A hand pump's plunger leaves the steel pump body through a port that must be closed, with the seal held in. Depths are from the port's seat face, inward.

- Port: thread M12 x 1, 10 mm deep. Outside the seat face is a Ø13.5 bore, up to 2.5 mm long and true to the plunger's bore.
- A washer, 9.9 mm outside and 7.03 mm inside, backs the seal. Its outer face is at 11 mm. Oil at 816 bar on the 40 mm² seal pushes it outward with 3.3 kN.
- Plunger Ø6.98, stroke 8.5 mm. The lever gives it some side load, so it needs guiding.
- An open spring ring on the plunger, Ø8.6, must end the outward stroke with its outer face at 1.4 mm. It starts at 9.9 mm and must not spring off. A user who heaves on the lever loads it with 400 N × 225 / 20 = 4.5 kN.
- The lever leaves 13 mm of room outside the seat face.
- To be removable for seal changes.
- 5,000 a year, for outdoor tools.

This one screwed piece holds the seal, guides the plunger and ends its stroke. It is turned from 14 mm hexagon bar, and the last 4 mm keep the hexagon for a spanner.

A thread alone would let it sit off centre, so a Ø13.47 pilot locates it in the port's Ø13.5 bore. The Ø7.03 bore then guides the plunger over about 14 mm, with 0.05 mm of play.

From the inner end a Ø8.8 counterbore runs 9.6 mm deep. It surrounds the Ø8.6 spring ring for the whole stroke, so the ring cannot open, and its flat end stops the ring at 1.4 mm.

Where the counterbore passes under the thread relief, the wall is only 0.85 mm, or 25.8 mm². The stop load gives 4,500 / 25.8 = 174 MPa there, before the notch effect, which is why I use 42CrMo4. The nose reaches 11 mm in to meet the washer. Three shallow grooves run round the neck.

CAD program (build123d, mm):

```python
"""Gland. z = 0 is the port's seat face and z runs outward, so depths into the port are negative."""

import math
from build123d import *

NECK_W, NECK_DEEP = 2, 0.75  # behind the small threads
LUG_Z = 29
PUMP_Z = 9
PORT = 12
PORT_FACE = 21.5
GLAND_MALE = 8.5
PUMP_FLOOR = -8.5
SEAL_FLOOR = 5
SEAL_ROOM = 4
POINT = 118  # drill points
PIVOT_X, WRIST_X, SWING = 49.5, 45.5, 24
STOP_T = 0.8
STOP_AT = 19.3
GLAND_D, GLAND_NECK, GLAND_AF, GLAND_L = 13.47, 8.5, 14, 12.5
GLAND_RIBS, RIB_ROOT, RIB_R = (3.5, 5.5, 7.5), 12.5, 0.5
GLAND_BORE, GLAND_NOSE, STOP_BORE = 7.03, 10.5, 8.8
SEAL_WASHER = 1.5


def point(d):
    """Height of a drill's point."""
    return d / 2 / math.tan(math.radians(POINT / 2))


WRIST = (WRIST_X - PIVOT_X, PUMP_Z - LUG_Z)
PUMP_STROKE = Vector(WRIST).rotate(Axis.Z, SWING).X - WRIST[0]
GLAND_IN = PORT_FACE - SEAL_FLOOR - SEAL_ROOM - SEAL_WASHER
STOP_X = PUMP_FLOOR + STOP_AT
STOP_DEEP = STOP_X + STOP_T + PUMP_STROKE - PORT_FACE + GLAND_IN
ABOVE = (0, 0, 1)


def turned(outline):
    """Revolves the corners (diameter, z) or (diameter, z, fillet) about Z."""
    with BuildPart() as part:
        with BuildSketch(Plane.XZ) as section:
            Polygon(*[(d / 2, z) for d, z, *_ in outline], align=None)
            for d, z, radius in [corner for corner in outline if len(corner) == 3]:
                fillet(section.vertices().sort_by_distance((d / 2, z))[0], radius)
        revolve(axis=Axis.Z)
    return part.part


def ring(outer, inner, start, end):
    return turned([(inner, start), (outer, start), (outer, end), (inner, end)])


def hexagon(af, start, end):
    with BuildPart() as bar:
        with BuildSketch(Plane.XY.offset(start)):
            RegularPolygon(af / 2, 6, major_radius=False)
        extrude(amount=end - start)
    return bar.part


def drilled(at, along, d, depth, pointed=True):
    """The room that a drill leaves, from at, with its full diameter to depth."""
    return Plane(at, z_dir=along) * turned([(0, 0), (d, 0), (d, depth), (0, depth + pointed * point(d))])


def cove(d, at, radius):
    """The room that a full-radius tool leaves, down to the diameter d."""
    with BuildPart() as room, Locations((0, 0, at)):
        Torus(d / 2 + radius, radius)
    return room.part


def neck(d, start=-NECK_W):
    """The relief groove at which a small thread ends."""
    return ring(d + 1, d - 2 * NECK_DEEP, start, start + NECK_W)


GLAND_SHANK = [(GLAND_NOSE, -GLAND_IN), (GLAND_NOSE, -GLAND_MALE), (PORT, NECK_DEEP - GLAND_MALE), (PORT, 0), (GLAND_D, 0), (GLAND_D, GLAND_NECK)]
GLAND_CROWN = [(GLAND_AF + 4, GLAND_L - 1), (GLAND_AF, GLAND_L)]

with BuildPart() as gland:
    add(turned([(GLAND_BORE, -GLAND_IN), *GLAND_SHANK, (GLAND_AF + 4, GLAND_NECK), *GLAND_CROWN, (GLAND_BORE, GLAND_L)]))
    add(neck(PORT), mode=Mode.SUBTRACT)
    for z in GLAND_RIBS:
        add(cove(RIB_ROOT, z, RIB_R), mode=Mode.SUBTRACT)
    add(drilled((0, 0, -GLAND_IN), ABOVE, STOP_BORE, STOP_DEEP, pointed=False), mode=Mode.SUBTRACT)  # hoops the stop ring, and meets it flat
    add(hexagon(GLAND_AF, -GLAND_IN, GLAND_L), mode=Mode.INTERSECT)

result = gland.part
```
